Design the gear that receives the motor's drive in a rotary actuator. It sits on a 9 mm shaft seat below a 12 mm shoulder. Take that shoulder as z = 0, down negative. A ball bearing begins at z = −13, so the gear has to stay above it.

The motor's pinion has 27 teeth, module 0.8, 20°, on an axis 24 mm away. Its teeth run from z = 0 to −6. The shaft has a closed keyway for a 3 × 3 × 10 key, 1.8 mm deep, centred at z = −6. The gear must not creep along the shaft.

Peak torque here is 1.0 N m at 3,000 rpm, in grease. This gear's teeth should be thinned by 0.02 mm. It turns in a round pocket of 30 mm. 300 a year.

24 mm between centres at module 0.8 makes 60 teeth in all, so this gear has 33. It measures 28 mm over the tips and clears the pocket by 1 mm all round.

The teeth are 6 mm wide, like the pinion's. At 1.0 N m they carry 1.0 / 0.0132 = 76 N, roughly 40 MPa at the root. 16MnCr5, hobbed and carburised, gives them a hard surface.

Below the teeth a 16 mm hub adds another 6 mm. It gives the key its full length of support, and it offers a place for an M4 set screw clear of the teeth. The screw stands opposite the key and stops the gear from creeping. Overall length is 12 mm, which leaves 1 mm to the bearing. The keyway is 1.4 mm deep and broached right through, and the teeth have a 0.6 mm bevel at their upper ends.

The model, in FreeCAD:

```python
"""Transfer gear, on the 9 mm shaft seat. Here z = 0 is the hub's lower end, and the shaft's shoulder, the brief's z = 0, lies at z = 12."""

import FreeCAD as App
import Part
from FreeCAD import Vector
from math import acos, cos, pi, radians, sin, tan

MOUTH = 0.3  # chamfer at the mouth of a hole
MODULE, PRESSURE_ANGLE, BACKLASH, TOOTH_LEAD_IN = 0.8, 20, 0.02, 0.6
TRANSFER_TEETH = 33
KEY_W = 3
KEY_HUB_DEPTH = 1.4
TRANSFER_HUB_D = 16
TRANSFER_HUB_L = 6
TRANSFER_T = 6
TRANSFER_L = TRANSFER_HUB_L + TRANSFER_T
CENTRE_GEAR_D = 9


def polar(r, angle, z):
    """A point at this radius and angle, in radians."""
    return Vector(r * cos(angle), r * sin(angle), z)


def gear_outline(teeth, z, backlash=BACKLASH):
    """An involute spur gear with a tooth on +x."""
    pitch_r = MODULE * teeth / 2
    base_r, root_r, tip_r = pitch_r * cos(radians(PRESSURE_ANGLE)), pitch_r - 1.25 * MODULE, pitch_r + MODULE
    involute = lambda r: tan(acos(base_r / r)) - acos(base_r / r)
    half_angle = lambda r: (pi * MODULE / 2 - backlash) / (2 * pitch_r) + involute(pitch_r) - involute(max(r, base_r))
    pitch = 2 * pi / teeth
    flank = lambda r, side, k: polar(r, k * pitch + side * half_angle(r), z)
    curves = []
    for k in range(teeth):
        curves += [
            Part.LineSegment(flank(root_r, -1, k), flank(base_r, -1, k)),
            Part.Arc(flank(base_r, -1, k), flank(pitch_r, -1, k), flank(tip_r, -1, k)),
            Part.Arc(flank(tip_r, -1, k), polar(tip_r, k * pitch, z), flank(tip_r, 1, k)),
            Part.Arc(flank(tip_r, 1, k), flank(pitch_r, 1, k), flank(base_r, 1, k)),
            Part.LineSegment(flank(base_r, 1, k), flank(root_r, 1, k)),
            Part.Arc(flank(root_r, 1, k), polar(root_r, (k + 0.5) * pitch, z), flank(root_r, -1, k + 1)),
        ]
    return Part.Face(Part.Wire([c.toShape() for c in curves]))


def tooth_lead_in(teeth, z, thickness):
    """The cone that bounds the upper ends of teeth that slide into mesh."""
    top_r = MODULE * (teeth + 2) / 2 - TOOTH_LEAD_IN
    cone = Part.makeCone(top_r + thickness, top_r, thickness, Vector(0, 0, z - thickness))
    # the cone's seam goes in a gap between teeth
    return cone.rotated(Vector(0, 0, 0), Vector(0, 0, 1), 180 / teeth)


teeth = TRANSFER_TEETH
bore = CENTRE_GEAR_D

hub = Part.makeCylinder(TRANSFER_HUB_D / 2, TRANSFER_HUB_L)
hub = hub.makeChamfer(MOUTH, [e for e in hub.Edges if e.CenterOfMass.z < 0.01])

gear = gear_outline(teeth, TRANSFER_HUB_L).extrude(Vector(0, 0, TRANSFER_T))
gear = gear.common(tooth_lead_in(teeth, TRANSFER_L, TRANSFER_T))
gear = gear.fuse(hub).removeSplitter()

# bore, with a chamfer at each mouth
gear = gear.cut(Part.makeCylinder(bore / 2, TRANSFER_L))
gear = gear.cut(Part.makeCone(bore / 2 + MOUTH, bore / 2, MOUTH))
gear = gear.cut(Part.makeCone(bore / 2, bore / 2 + MOUTH, MOUTH, Vector(0, 0, TRANSFER_L - MOUTH)))

# keyway
gear = gear.cut(Part.makeBox(bore / 2 + KEY_HUB_DEPTH, KEY_W, TRANSFER_L, Vector(0, -KEY_W / 2, 0)))

# cross hole in the hub, opposite the keyway
gear = gear.cut(Part.makeCylinder(4 / 2, TRANSFER_HUB_D / 2 + 1, Vector(-TRANSFER_HUB_D / 2 - 1, 0, TRANSFER_HUB_L / 2), Vector(1, 0, 0)))

result = gear.removeSplitter()
Part.show(result)
```
